Needed: 4,000 pins a year for the safety locks of a vehicle lift. Each pin carries two catches that swing on it, one for normal parking and one for a failed rope.

- The pin passes through two 8 mm plates whose inner faces are 80 mm apart. Their holes are reamed to 25 mm in line, and so are the catches' bores.
- The catches are 15 mm thick and centred 20 mm to each side of the middle. One at a time is loaded, with 17 kN across the pin.
- A corner may drop on to its catch, so allow twice that load.
- The plates are part of a weldment, and each outer face may be 0.5 mm out of place.
- The pin must stay put and yet come out with ordinary tools. In use there is room for 70 mm to each side of the middle, within a 40 mm circle. The pin is fitted and taken out with the lift's post and slide blocks off, when both sides are open.
- Indoor air, some salt damp.

Bending decides the steel. With 17 kN at 20 mm from the middle of an 88 mm span, the moment is 297 Nm, or 196 MPa in a 24.9 mm pin. A dropped corner doubles that to 392 MPa, which is past the yield of S355. The pin is therefore turned from quenched and tempered 42CrMo4, which yields at about 750 MPa in this size, and zinc plated.

The diameter leaves 0.1 mm of play in the reamed holes, so the catches swing freely and the pin pushes in by hand.

A standard circlip at each end holds it and comes off with pliers. The grooves are 23.9 mm in diameter and 1.3 mm wide. They start 48.7 mm from the middle, 0.7 mm outside each plate's nominal face, so a plate that is 0.5 mm out still lets the clip snap in. Beyond each groove 3.7 mm of the pin remains, chamfer included. The pin is 107.4 mm long, with 1 mm chamfers to lead it through the bores.

The part in CadQuery (millimetres):

```python
"""Lock pivot."""

import cadquery as cq

BEAM_W = 80
CHEEK_T = 8
CHEEK_X = BEAM_W / 2 + CHEEK_T
PIVOT_D = 25
RING_GROOVE = 23.9
RING_SLOT = 1.3
PIVOT_RING = CHEEK_X + 0.7

d = PIVOT_D - 0.1
ring_at = PIVOT_RING

pin = (
    cq.Workplane("XY")
    .circle(d / 2)
    .extrude(ring_at + 5, both=True)
    .edges("%CIRCLE")
    .chamfer(1)
)

groove = (
    cq.Workplane("XY")
    .circle((d + 1) / 2)
    .circle(RING_GROOVE / 2)
    .extrude(RING_SLOT)
)

result = (
    pin
    .cut(groove.translate((0, 0, ring_at)))
    .cut(groove.translate((0, 0, -ring_at - RING_SLOT)))
)
```
